- Turns the lift of a cam into the downstroke of an injector plunger: 10 kN at the plunger, swinging about 11°, 2,500 times a minute.
- Datum: rocker shaft axis and the arm's middle plane.
- Shaft 27.95 mm; snap rings stop the hub 14.1 mm either side.
- Roller 30 mm in diameter, 19 wide, 34 mm in front and 21.5 below. Its 16 mm bore holds a 15 mm long bush on a 13.98 mm pin, which is to be a press fit in the arm.
- Adjusting screw M12×1.25, upright, 41.25 mm behind, its foot 1 mm below the shaft axis, with a locknut on top; a ball pin stands under it, in a spring cap 28 mm across whose top is 14 mm below the shaft axis at mid-stroke.
- At mid-stroke the cam axis is 11.7 mm in front and 50.6 below; its lobe reaches 25.5 mm. Valve lobes turn on both sides of the arm, from 14.5 mm off its middle plane outward, and reach 34.5 mm from the cam axis.
- Oil comes from two 1.8 mm holes in the shaft, in the arm's middle plane; at mid-stroke one faces the roller, one lies 15° below the rearward line. Roller bush and ball pin both need it.
- 300,000 a year.

Millions of 10 kN strokes call for forged steel: 42CrMo4, parted in the middle plane with 3° draft, hardened to 35 HRC, its bores ground afterwards.

The hub is 40 mm across and 28 wide, 0.1 mm short of each snap ring. At the bore, 10 kN × 41.25 mm bends it at about 95 N/mm². A hollow of 25 mm radius under the front arm makes room for the lobe.

The fork is 19.4 mm wide, 0.2 clear on each side of the roller, with cheeks of 3.8 mm. The 13.95 mm pin holes are countersunk outside, so that the pin's ends can be spread. The rear arm narrows to about 20 mm at the screw, with 16 mm of thread and a flat for the locknut.

Two 3 mm drillings carry oil. One is a jet toward the ball pin. The other floods the fork's root, from where a flute 0.8 mm deep in each cheek leads behind the roller to the bush. The bush isn't pressure-fed, so its life needs a rig test.

The part in CadQuery (millimetres):

```python
"""Rocker."""

from math import acos, atan2, cos, degrees, radians, sin
import cadquery as cq

SHAFT_D = 28
ROCKER_W, ROCKER_HUB_W, ROCKER_R, ROCKER_EYE_R, ROCKER_DRAFT = 27, 28, 20, 13.5, 3
WAIST_R = 25  # the lobe that lifts the roller swings through this hollow
FORK_W, FORK_ROOT, FORK_ANGLE = 19.4, 16, 140
ROLLER_AT = (-34, -21.5)
PIN_FLARE = 0.6
ROLLER_BUSH_D = 14
ROCKER_OIL_D = 3
JET_ANGLE = -6
FLUTE_D, FLUTE_DEPTH, FLUTE_SPAN = 16, 0.8, (5.5, 15.5)  # a flute in each cheek leads oil from the fork's root, behind the roller, to its bush
FLUTE_X = FORK_W / 2 + FLUTE_DEPTH - FLUTE_D / 2
ADJUSTER_Y = 41.25
ADJUSTER_PAD = (-2, 12)
ROLLER_PLAY = 0.02
ADJUSTER_D = 12
LOCKNUT_SEAT = 30
PIN_D = ROLLER_BUSH_D - ROLLER_PLAY  # within f7, the shaft of an ISO 3547 bush
PIN_PRESS = 0.03


def polar(r, angle):
    return cq.Vector(r * cos(radians(angle)), r * sin(radians(angle)))


def leaning(angle):
    """The way up, leaning to the rear."""
    return cq.Vector(0, sin(radians(angle)), cos(radians(angle)))


def rod(d, at, way, z0, z1):
    """A round bar along way, from z0 to z1 beyond the point at."""
    plane = cq.Plane(origin=at, xDir=(1, 0, 0), normal=way)
    return cq.Workplane(plane).workplane(offset=z0).circle(d / 2).extrude(z1 - z0)


ROLLER_ARM = cq.Vector(ROLLER_AT).Length
ROLLER_WAY = cq.Vector(0, *ROLLER_AT).normalized()
JET_WAY = cq.Vector(0, cos(radians(JET_ANGLE)), sin(radians(JET_ANGLE)))
ROCKER_OIL = [(ROLLER_WAY, ROLLER_ARM - FORK_ROOT), (JET_WAY, ADJUSTER_Y - 4)]  # way and length, from the shaft's axis
FORK_WAY = leaning(-FORK_ANGLE)


def tangent(a, ra, b, rb):
    """The line that touches two circles on their right, going from a to b."""
    run = cq.Vector(b) - cq.Vector(a)
    angle = degrees(atan2(run.y, run.x) - acos((ra - rb) / run.Length))
    return cq.Vector(a) + polar(ra, angle), cq.Vector(b) + polar(rb, angle)


def rocker_forging():
    """The arm as forged, parted in its middle plane."""
    roller, hub, pad = (ROLLER_AT, ROCKER_EYE_R), ((0, 0), ROCKER_R), ((ADJUSTER_Y + 2, sum(ADJUSTER_PAD) / 2), 9)
    half, near, far = ROCKER_W / 2, WAIST_R + ROCKER_R, WAIST_R + ROCKER_EYE_R
    waist = polar(near, degrees(atan2(*ROLLER_AT[::-1]) + acos((near ** 2 + ROLLER_ARM ** 2 - far ** 2) / (2 * near * ROLLER_ARM))))
    eye = cq.Vector(ROLLER_AT)
    front = tangent(*hub, *roller)
    under = tangent(*hub, *pad)
    over = tangent(*pad, *hub)
    arm = (
        cq.Workplane("YZ")
        .moveTo(front[0].x, front[0].y)
        .lineTo(front[1].x, front[1].y)
        .tangentArcPoint(eye + (waist - eye) * (ROCKER_EYE_R / far), relative=False)
        .tangentArcPoint(waist * (ROCKER_R / near), relative=False)
        .tangentArcPoint(under[0], relative=False)
        .lineTo(under[1].x, under[1].y)
        .tangentArcPoint(over[0], relative=False)
        .lineTo(over[1].x, over[1].y)
        .tangentArcPoint(front[0], relative=False)
        .close()
        .extrude(half, taper=ROCKER_DRAFT)
        .faces(">X").edges().fillet(1.5)
    )
    cheek = (
        cq.Workplane("XY")
        .polyline([(half, 19), (10.5, 36), (9, 57), (20, 57), (20, 19)])
        .close()
        .extrude(40, both=True)
    )
    boss = (
        cq.Workplane("XY")
        .polyline([(0, 0), (0, 17), (half, 17), (ROCKER_HUB_W / 2, 16.706), (ROCKER_HUB_W / 2, 0)])
        .close()
        .revolve(360, (0, 0, 0), (1, 0, 0))
    )
    return arm.cut(cheek).union(boss).mirror("YZ", union=True)


arm = rocker_forging().cut(cq.Workplane("YZ").circle(SHAFT_D / 2).extrude(ROCKER_W, both=True))

# the pin's bore, flared at both ends
half, bore_r, flare_r = ROCKER_W / 2, (PIN_D - PIN_PRESS) / 2, PIN_D / 2 + PIN_FLARE
flare = flare_r - bore_r
arm = arm.cut(
    cq.Workplane("XY", origin=(0, *ROLLER_AT))
    .polyline([(-half, 0), (-half, flare_r), (flare - half, bore_r), (half - flare, bore_r), (half, flare_r), (half, 0)])
    .close()
    .revolve(360, (0, 0, 0), (1, 0, 0))
)

fork = cq.Plane(origin=(0, *ROLLER_AT), xDir=(1, 0, 0), normal=FORK_WAY.cross(cq.Vector(1, 0, 0)))
arm = arm.cut(
    cq.Workplane(fork)
    .center(0, FORK_ROOT - 20)
    .rect(FORK_W, 40)
    .extrude(25, both=True)
    .edges(cq.selectors.ParallelDirSelector(fork.zDir))
    .fillet(2)
)

for d, (z0, z1) in ((ADJUSTER_D, (-20, 20)), (LOCKNUT_SEAT, (ADJUSTER_PAD[1], 30))):
    arm = arm.cut(rod(d, (0, ADJUSTER_Y, 0), (0, 0, 1), z0, z1))
for way, length in ROCKER_OIL:
    arm = arm.cut(rod(ROCKER_OIL_D, (0, 0, 0), way, 0, length + 1))
for s in (-1, 1):
    arm = arm.cut(rod(FLUTE_D, (s * FLUTE_X, *ROLLER_AT), FORK_WAY * -1, *FLUTE_SPAN))

result = arm
```
